A robot arm stands on a pedestal 200 mm square and 130 mm high, and two adjoining sides of it need a skin that also holds four panel fittings. From the pedestal's middle at deck level, the top plate is 196 mm square with corners rounded to 4 mm, between 115 and 130 mm height, with M4 threads in the right-hand one of these sides as seen from outside, 122.5 mm up and 70 mm to each side of its middle; the fittings need 22 mm holes in the other side, 79 mm up, at 25 and 55 mm to each side of the middle, and are clamped by nuts from behind, two fittings through each of two 3 mm plates that lie on the outside of the skin. A matching skin closes the other two sides, a light band lies on top, and the only loads are hands, plugs and a push button; the yearly need is 60.

This is a light cover with two faces at a right angle, so one bent sheet does it, with no joint at the visible corner. 5052 takes the bend well, and laser cutting makes every hole before bending, without a tool to pay for.

The 2 mm thickness follows from the room between the 196 mm plate and the 200 mm outside. It lets the sheet lie flat on the plate, where three M4 screws hold it through 4.5 mm holes. The inside bend radius is also 2 mm.

Two of the screws sit in the face without fittings, where the plate has its threads. With these two only, the face with the fittings hangs on the bend alone: a pull of 30 N on the farthest plug, 155 mm from the bend, draws it out by about 10 mm, as the 30 mm of sheet between the bend and the nearest screw flex too. So the third screw goes through that face, 122.5 mm up and 70 mm from its middle on the side away from the bend, and the same pull then moves the plug by about 1 mm, mostly by twisting the sheet. The plate has no thread there yet: its designer is asked for an M4 behind this hole, 8 mm deep.

The four holes are 22.3 mm, which leaves the fittings a little play under the powder coat. One face stops 0.3 mm short of the plate's edge line, so that the other skin can butt there without a fight. The sheet is 129.5 mm high and starts 0.3 mm above the deck, which leaves 0.2 mm under the band. Its holes let it ride up 0.25 mm, so press it down while the screws are tightened; then it never carries the band above it.

The part in CadQuery (millimetres):

```python
"""Socket shroud."""

import cadquery as cq

PANEL_T = 2
PEDESTAL_W = 200
PEDESTAL_H = 130
MOUNT_T = 15
SOCKET_X = 40
SOCKET_Z = 79
SOCKET_PITCH = 30
PANEL_HOLE = 22.3
CLEAR = {2: 2.4, 2.5: 2.9, 3: 3.4, 4: 4.5, 5: 5.5, 6: 6.6, 8: 9, 10: 11}

MOUNT_Z, MOUNT_W = PEDESTAL_H - MOUNT_T, PEDESTAL_W - 2 * PANEL_T
SCREW_Z = MOUNT_Z + MOUNT_T / 2
SHROUD_SCREWS = [(x, SCREW_Z) for x in (-70, 70)]
PLATE_PLACES = [(x, SOCKET_Z) for x in (-SOCKET_X, SOCKET_X)]
PLATE_HOLES = [(-SOCKET_PITCH / 2, 0), (SOCKET_PITCH / 2, 0)]
openings = [(x + dx, z + dz) for x, z in PLATE_PLACES for dx, dz in PLATE_HOLES]

a, b = PEDESTAL_W / 2, MOUNT_W / 2
front = cq.Workplane("XZ", origin=(0, -a, 0))
side = cq.Workplane("YZ", origin=(a, 0, 0))

result = (
    cq.Workplane("XY", origin=(0, 0, 0.3))
    .moveTo(-a, -a)
    .lineTo(a - 2 * PANEL_T, -a)
    .tangentArcPoint((a, -a + 2 * PANEL_T), relative=False)
    .lineTo(a, b - 0.3)
    .lineTo(b, b - 0.3)
    .lineTo(b, -b + PANEL_T)
    .tangentArcPoint((b - PANEL_T, -b), relative=False)
    .lineTo(-a, -b)
    .close()
    .extrude(PEDESTAL_H - 0.5)
    .copyWorkplane(front)
    .pushPoints(openings)
    .circle(PANEL_HOLE / 2)
    .cutBlind(-PANEL_T)
    .copyWorkplane(side)
    .pushPoints(SHROUD_SCREWS)
    .circle(CLEAR[4] / 2)
    .cutBlind(-PANEL_T)
    # the last holds the face with the fittings near its free edge
    .copyWorkplane(front)
    .pushPoints([(-70, SCREW_Z)])
    .circle(CLEAR[4] / 2)
    .cutBlind(-PANEL_T)
)
```
